Please design the soft layer between a steel clamp plate and the underside of a basin's tap ledge. It protects the brittle ledge and keeps the clamping force up as things settle.

All positions are from the tap-hole axis. The hole is 35 mm across; the flat pad round it is 60 mm wide. An M8 stud passes 9.5 mm forward. Two hoses pass 6.5 mm to either side and 3.8 mm back, each with a 12 mm ferrule at this level. The hoses are already connected when this piece goes on, and their far ends carry large nuts, so it has to come in from the side. The stud's lower end is free.

Clamping reaches 1.7 kN. The place is damp and warm, and the piece should last as long as the tap. Yearly need: 2,000.

Since the hoses are already in place, a closed ring can't be fitted. The washer is a horseshoe: two 13.6 mm slots, centred on the hoses, run together and open to the rear. Each ferrule has 0.8 mm of room all round.

EPDM rubber stands up to damp and warmth. It is cut from 2 mm sheet with a simple die, as the outline is the same through the thickness.

The outside diameter is 52 mm. That stays on the 60 mm pad and overlaps the 35 mm hole by 8.5 mm all round, except at the opening. About 915 mm² bears on the ledge, so 1.7 kN gives 1.9 MPa.

The stud has an 8.5 mm hole, which keeps the washer in place. The narrowest web, between this hole and a slot, is 3.75 mm. The outer ends of the opening and the point between the slots are rounded to 2 mm, so that they don't tear.

The model, in FreeCAD:

```python
"""Clamp washer."""

import FreeCAD as App
import Part
from FreeCAD import Vector

SEAL_T = 2
EDGE_R = 2
HOSES = ((-6.5, 3.8), (6.5, 3.8))
STUD_Y = -9.5
STUD_D = 8
CLAMP_D = 52
CLAMP_SLOT = 13.6
thick = SEAL_T

part = Part.makeCylinder(CLAMP_D / 2, thick)

for x, y in HOSES:
    slot_end = Part.makeCylinder(CLAMP_SLOT / 2, thick, Vector(x, y, 0))
    slot = Part.makeBox(CLAMP_SLOT, CLAMP_D, thick, Vector(x - CLAMP_SLOT / 2, y, 0))
    part = part.cut(slot_end.fuse(slot))
part = part.removeSplitter()

# the two tips at the mouth and the cusp between the hoses
upright = [e for e in part.Edges if e.BoundBox.ZLength > thick / 2]
tips = sorted(upright, key=lambda e: e.CenterOfMass.y)[-2:]
cusp = min(upright, key=lambda e: e.CenterOfMass.Length)
part = part.makeFillet(EDGE_R, tips + [cusp])

stud = Part.makeCylinder(STUD_D / 2 + 0.25, thick, Vector(0, STUD_Y, 0))

result = part.cut(stud).removeSplitter()
Part.show(result)
```
